Design the small plate that holds a flight controller on soft mounts, clear of the vibrating deck below. The datum is the plate's centre.

- Controller: four M3 screws on a 30.5 mm square, 35 g.
- Mounts: four bought silicone balls on a 42 mm square. Each has a 5 mm neck that buttons through a plate 1.5 mm thick, and holds it 7 mm above the deck.
- Plate and controller together should not pass 40 g, for which the balls are chosen.
- A battery's side stands 30.5 mm behind the centre, and the plate must be free to sway without touching it.
- The controller's underside carries bare solder joints.
- Quantity: 400 a year.

With bare joints above it, the plate should not conduct, so I use phenolic laminate. The balls ask for 1.5 mm, and at 400 a year routing from sheet needs no tool of its own.

A 52 mm square leaves 2.5 mm of material outside the 5 mm ball holes and 4.5 mm of free space to the battery. The corners are rounded to 5 mm. The controller's four holes are 3.4 mm, and nearly 4 mm of web remains between each and the ball hole next to it.

I open the middle with a 24 mm hole, which saves mass where nothing is fastened. The plate then weighs about 4.5 g, and with the 35 g controller it stays just under the 40 g limit.

The model, in FreeCAD:

```python
"""Controller tray."""

import FreeCAD as App
import Part
from FreeCAD import Vector

M3_HOLE = 3.4
DECK_T = 1.5
TRAY_W = 52
TRAY_CORNER = 5
TRAY_BORE = 24
DAMPER_SQUARE = 42
DAMPER_NECK = 5
CONTROLLER_SQUARE = 30.5  # the usual M3 flight controller face


def square(side):
    return [Vector(i * side / 2, j * side / 2, 0) for i in (-1, 1) for j in (-1, 1)]


tray = Part.makeBox(TRAY_W, TRAY_W, DECK_T, Vector(-TRAY_W / 2, -TRAY_W / 2, 0))
corners = [e for e in tray.Edges if abs(e.CenterOfMass.z - DECK_T / 2) < 1e-6]
tray = tray.makeFillet(TRAY_CORNER, corners)

holes = [Part.makeCylinder(TRAY_BORE / 2, DECK_T)]
holes += [Part.makeCylinder(DAMPER_NECK / 2, DECK_T, p) for p in square(DAMPER_SQUARE)]
holes += [Part.makeCylinder(M3_HOLE / 2, DECK_T, p) for p in square(CONTROLLER_SQUARE)]

result = tray.cut(holes)
Part.show(result)
```
